Each of a lift unit's two hand-hold arms turns on this mount, so 400 a year are needed, in room air. It lies flat on a side plate with two M4 threads 14.5 mm either side of the arm's axis, and holds an 8 mm spindle whose 11 × 1.9 mm head lies next to the plate while a cap pulls outward on it with 400 N; free room round the axis is 13 mm down, 17 mm up and 22 mm back. The arm, 16 mm square with 2 mm corners, ends 8 mm from the plate and carries a lug, 10 mm wide and reaching 15 mm towards its post, from 3.5 to 9 mm along its length; it must lock with the post forward, up or back against 100 N at 116 mm from the axis, turn once drawn out 3.5 mm, and never swing past forward or back.

A square socket locks the arm at every quarter turn without relying on friction. It is 16.1 mm wide and 3 mm deep, so an arm drawn out by 3.5 mm turns free.

The push gives 100 N × 116 mm = 11.6 N m. Shared by four flats at a lever of 4 mm, that is 725 N on each half flat of 6 × 2.6 mm, or 46 MPa on average. Aluminium 6061-T6 stands that, and it mills easily at 400 a year.

Two ledges stop the swing. Their tops lie 5 mm below the axis, where the 10 mm lug meets them with the post level. They rise 11.5 mm. The cap lets the arm out 9 mm before it leaves the spindle's thread, and the lug would clear ledges of 6 mm once the arm is 5.5 mm out, so the arm could swing past forward or back. At 11.5 mm, the lug still overlaps them by 2 mm for as long as the cap is on.

The spindle is pressed into an 8 mm bore. Its head sits in a recess 2 mm deep at the back, so the cap cannot pull it through. The M4 heads are sunk 4.5 mm, out of the lug's way.

The part in CadQuery (millimetres):

```python
"""Root plate."""

import cadquery as cq

SIDES = (-1, 1)
CLEAR = {2: 2.4, 3: 3.4, 4: 4.5, 5: 5.5}
COUNTERBORE = {3: 6.5, 4: 8, 5: 9.5}
LEAD_IN = 0.4
ARM = 16
ARM_R = 2
ROOT_T, ROOT_L, ROOT_H, ROOT_R, ROOT_SCREW_Y, ROOT_SINK = 8, 41, 24, 4, 14.5, 4.5
SOCKET_H, SOCKET_PLAY = 3, 0.05  # the arm's square end sits in a socket of the root plate: forward, up or back
ROOT_FACE = ROOT_T + SOCKET_H
LUG_W = 10
LUG_TIP = 15
LUG_R = 0.5
LEDGE_Y = 10
LEDGE_H = 11.5  # overlaps the lug by 2 mm even with the arm 9 mm out, where the cap leaves its thread
SPINDLE_D = 8
SPINDLE_HEAD_D = 11
SPINDLE_HEAD_H = 2
SPINDLE_RECESS_D = SPINDLE_HEAD_D + 1

socket_side = ARM + 2 * SOCKET_PLAY
socket = (
    cq.Workplane("YZ", origin=(ROOT_T, 0, 0))
    .rect(socket_side, socket_side)
    .extrude(SOCKET_H)
    .edges("|X")
    .fillet(ARM_R + SOCKET_PLAY)
)

face = cq.Workplane("YZ", origin=(ROOT_FACE, 0, 0))
ledges = (
    face.pushPoints([(way * (LEDGE_Y + LUG_TIP) / 2, -(ROOT_H + LUG_W) / 4) for way in SIDES])
    .rect(LUG_TIP - LEDGE_Y, (ROOT_H - LUG_W) / 2)
    .extrude(LEDGE_H)
    .edges("|X")
    .fillet(LUG_R)
)

# Recess for the spindle's head, then its bore with a lead-in
spindle = (
    cq.Workplane("XY")
    .polyline(
        [
            (0, 0),
            (0, SPINDLE_RECESS_D / 2),
            (SPINDLE_HEAD_H, SPINDLE_RECESS_D / 2),
            (SPINDLE_HEAD_H, SPINDLE_D / 2 + LEAD_IN),
            (SPINDLE_HEAD_H + LEAD_IN, SPINDLE_D / 2),
            (SPINDLE_HEAD_H + ROOT_T, SPINDLE_D / 2),
            (SPINDLE_HEAD_H + ROOT_T, 0),
        ]
    )
    .close()
    .revolve(360, (0, 0, 0), (1, 0, 0))
)

mouth = ARM / 2 + 1
plate = (
    cq.Workplane("YZ")
    .rect(ROOT_L, ROOT_H)
    .extrude(ROOT_FACE)
    .edges("|X")
    .fillet(ROOT_R)
    .cut(socket)
    .faces(">X")
    .edges(cq.selectors.BoxSelector((ROOT_T, -mouth, -mouth), (ROOT_FACE + 1, mouth, mouth)))
    .chamfer(LEAD_IN)
    .union(ledges)
    .cut(spindle)
)

result = (
    plate.copyWorkplane(face)
    .pushPoints([(way * ROOT_SCREW_Y, 0) for way in SIDES])
    .cboreHole(CLEAR[4], COUNTERBORE[4], ROOT_SINK)
)
```
